Between the inner rings of two motor bearings, 12 mm bore and 15.8 mm outside, something must hold 31.9 mm and pass on a 2 kN clamping force while turning at up to 8,060 rpm. An 11.99 mm shaft, its end chamfered by 0.5 mm, runs through it, and a fixed tube of 21 mm bore surrounds it for the first 30.7 mm from the rear ring; the bearings' shields begin at 16 mm diameter. The shaft is drawn out forward for cleaning and must find its way back in with the bearings still in place. Plan for 1,200 a year.

The job is a straight sleeve with true ends: 15 mm outside, so it stays on the inner rings and off the shields, and 12.1 mm inside, so the shaft slides through. At the chamfered ends 36 mm² is left, and 2 kN gives 55 MPa, which stainless 303 carries easily.

With the shaft out, a plain sleeve could drop sideways by 3 mm and block the way back. A collar of 20 mm, 2 mm wide and 3 mm from the front end, limits that to 0.5 mm in the 21 mm tube. The 0.3 mm chamfer in the bore and the 0.5 mm one on the shaft's end take up 0.8 mm together, so the shaft still finds its way in. The collar sits near the front because that is where the shaft arrives.

It is turned from tube and parted off, then faced to length in a collet, since the length and the squareness of the ends set how the bearings run.

The model, in OpenSCAD:

```openscad
// Bearing spacer.

$fn = 96;

LEAD_IN = 0.5;  // the collar's own hole is larger than the bore by this all round, and so ends inside the sleeve's wall
EDGE = 0.3;  // broken edges
COLUMN_H = 44;
BEARING_W = 6;
REAR_SEAT_DEPTH = 6.1;
SPACER_D = 15;
SPACER_BORE = 12.1;
SPACER_L = COLUMN_H - BEARING_W - REAR_SEAT_DEPTH;
COLLAR_D = 20;  // keeps the spacer in line while the shaft is out
COLLAR_L = 2;
COLLAR_DROP = 3;

module ring(outside, bore, height, edge) {
    ro = outside / 2;
    ri = bore / 2;
    rotate_extrude()
        polygon([
            [ri + edge, 0],
            [ro - edge, 0],
            [ro, edge],
            [ro, height - edge],
            [ro - edge, height],
            [ri + edge, height],
            [ri, height - edge],
            [ri, edge]
        ]);
}

union() {
    ring(SPACER_D, SPACER_BORE, SPACER_L, EDGE);
    translate([0, 0, SPACER_L - COLLAR_DROP - COLLAR_L])
        ring(COLLAR_D, SPACER_BORE + 2 * LEAD_IN, COLLAR_L, EDGE);
}
```
